- The dark band across a robot's face, which hides the head's inside and lets a depth camera look out.
- Datum: centre of the camera's glass; y back, z up.
- The camera is 84 × 22 mm, and its outermost eyes end at x = ±32. Nothing may cover them.
- The face shell has an opening from temple to temple. In front it spans z = -24 to +16; at the temples, 99 mm behind the glass, it spans about +21 to +63.
- Round the opening runs a ledge 3 mm wide on the shell's inside, about 5 mm under its skin. In front the ledge lies about 14 mm ahead of the glass above the opening and 6 mm below it; at the temples it is about 139 mm across.
- This part can enter only from the shell's open rear, 109 mm behind the glass.
- No load but handling. 100 a year.

The band curves round the face and climbs toward the temples, a shape that would need a costly tool for 100 pieces. It is printed in PA12 powder and painted black.

Its outside repeats the face's own form, set just over 5 mm under the skin. In front, that leaves about 0.1 mm to the ledge for glue, and the finished visor lies in shadow behind brow and lip. It overlaps the opening by 4 mm above and below, enough to cover the whole ledge. The wall is about 2 mm.

Because it comes in from behind, it is made 1.5 % narrower than the face. That gives about 1 mm of room on each side at the temples, so the paint isn't scraped on the way in. The glue has to fill that room along the sides, so it must be a thick one.

The camera looks through a round-ended window of 88 × 25 mm. It is larger than the camera's case and leaves 12 mm beside the outer eyes, as the visor stands up to 14 mm ahead of the glass and would otherwise cut into their view. At the window's lower corners the visor falls back to about 2 mm behind the glass, so the case reaches into the window there; it has 1.5 mm of room above and below, and 2 mm at each end.

CAD program (FreeCAD, mm):

```python
"""Visor. The centre of the camera's glass, the brief's datum, lies at (0, -81, 683) here; y points back and z up."""

import FreeCAD as App
import Part
from FreeCAD import Vector

FRONT = Vector(0, -1, 0)
HEAD_LEVELS = {
    575: [(0, -80), (4, -79), (8, -77), (11, -73), (38, -14), (44, 26), (35, 48), (0, 58)],
    606: [(0, -88), (10, -87), (19, -83), (27, -77), (52, -16), (57, 26), (44, 56), (0, 71)],
    638: [(0, -95), (16, -94), (31, -88), (43, -78), (63, -18), (66, 27), (52, 64), (0, 84)],
    674: [(0, -99), (21, -98), (42, -92), (59, -80), (71, -20), (73, 28), (57, 72), (0, 95)],
    712: [(0, -100), (22, -98), (43, -91), (61, -78), (72.5, -22), (74.5, 30), (59, 77), (0, 101)],
    746: [(0, -99), (22, -97), (42, -90), (59, -79), (72, -22), (73.5, 30), (57, 75), (0, 99)],
    780: [(0, -96), (21, -95), (40, -89), (56, -79), (69, -22), (69.5, 27), (52, 68), (0, 91)],
    850: [(0, -84), (18, -83), (35, -78), (48, -70), (56, -24), (53, 12), (36, 36), (0, 48)],
}
HEAD_CREASES = (3,)  # where the front of the face turns into its sides
LIP, CHEEKBONE, CHIN, CHIN_FOOT, JOWL, JAW = (15, -92, 658), (64, -70, 672), (9, -70, 597), (16, -58, 589), (35, -58, 606), (52, -18, 609)  # corners of the mask's left half
VISOR_BAND = [(-120, 652), (-92, 659), (-70, 674), (18, 704), (19, 746), (-80, 711), (-97, 700), (-120, 694)]
VISOR_LAP = 4
VISOR_PINCH = 0.985
VISOR_SUNK, VISOR_WALL = 4.5, 2  # behind brow and lip
CAMERA_Z = 683
CAMERA_WINDOW = (88, 25)


def oblong(a, b, r, y):
    """Two circles of radius r about a and b, level with each other in (x, z), and the tangents between them, at y."""
    (ax, z), (bx, _) = a, b
    edges = [
        Part.Arc(Vector(ax, y, z + r), Vector(ax - r, y, z), Vector(ax, y, z - r)).toShape(),
        Part.LineSegment(Vector(ax, y, z - r), Vector(bx, y, z - r)).toShape(),
        Part.Arc(Vector(bx, y, z - r), Vector(bx + r, y, z), Vector(bx, y, z + r)).toShape(),
        Part.LineSegment(Vector(bx, y, z + r), Vector(ax, y, z + r)).toShape(),
    ]
    return Part.Face(Part.Wire(edges))


def inset(points, wall):
    """Points of a run from the front round the left side to the back, moved inward by wall."""
    padded = [(-points[1][0], points[1][1]), *points, (-points[-2][0], points[-2][1])]
    moved = []
    for a, p, b in zip(padded, points, padded[2:]):
        first = Vector(p[0] - a[0], p[1] - a[1], 0).normalize()
        second = Vector(b[0] - p[0], b[1] - p[1], 0).normalize()
        way = (first + second).normalize()
        moved.append((p[0] - way.y * wall / way.dot(first), p[1] + way.x * wall / way.dot(first)))
    return moved


def spline(points):
    curve = Part.BSplineCurve()
    curve.interpolate(points)
    return curve.toShape()


def contour(z, half, creases, wall=0):
    """An outline through the points of its left half and their mirror images, with a crease at the points named. z: its level."""
    left = [Vector(x, y, z) for x, y in inset(half, wall)]
    loop = left + [Vector(-p.x, p.y, p.z) for p in left[-2:0:-1]]
    marks = [*creases, *(len(loop) - k for k in creases[::-1]), len(loop) + creases[0]]
    return Part.Wire([spline([loop[k % len(loop)] for k in range(a, b + 1)]) for a, b in zip(marks, marks[1:])])


def stack(levels, creases, wall=0):
    """A symmetric solid through level outlines {z: half outline}."""
    return Part.makeLoft([contour(z, half, creases, wall) for z, half in levels.items()], True, False, False, 8)


def through_head(outline):
    points = [Vector(-100, y, z) for y, z in outline]
    return Part.Face(Part.makePolygon(points + points[:1])).extrude(Vector(200, 0, 0))


def mask_facets(wall):
    """The planes of nose and chin, and of cheek and jaw to both sides, as placements; the z axis of each looks outward."""
    opposite = lambda corner: (-corner[0], *corner[1:])
    left = [(LIP, CHIN, CHEEKBONE), (JOWL, CHIN_FOOT, JAW)]
    facets = [(LIP, opposite(LIP), CHIN), (CHIN, opposite(CHIN), CHIN_FOOT), *left, *([opposite(corner) for corner in facet[::-1]] for facet in left)]
    planes = []
    for a, b, c in facets:
        a, b, c = Vector(*a), Vector(*b), Vector(*c)
        normal = (b - a).cross(c - a).normalize()
        planes.append(App.Placement(a - normal * wall, App.Rotation(Vector(0, 0, 1), normal)))
    return planes


def masked_head(wall=0, pinch=1):
    form = stack({z: [(pinch * x, y) for x, y in half] for z, half in HEAD_LEVELS.items()}, HEAD_CREASES, 1.1 * wall)
    outside = Part.makeBox(1000, 1000, 1000, Vector(-500, -500, 0))
    for facet in mask_facets(wall):
        form = form.cut(outside.transformed(facet.toMatrix()))
    return form


def visor_lap(lap):
    return through_head([(y + lap * (y > 0), z + lap * (1 if k >= len(VISOR_BAND) / 2 else -1)) for k, (y, z) in enumerate(VISOR_BAND)])


def make_visor():
    wide, high = CAMERA_WINDOW
    visor = masked_head(VISOR_SUNK + 0.13, VISOR_PINCH)
    visor = visor.common(visor_lap(VISOR_LAP))
    visor = visor.cut(masked_head(VISOR_SUNK + VISOR_WALL, VISOR_PINCH))
    window = oblong(((high - wide) / 2, CAMERA_Z), ((wide - high) / 2, CAMERA_Z), high / 2, -50)
    visor = visor.cut(window.extrude(FRONT * 70))
    return visor.removeSplitter()


result = make_visor()
Part.show(result)
```
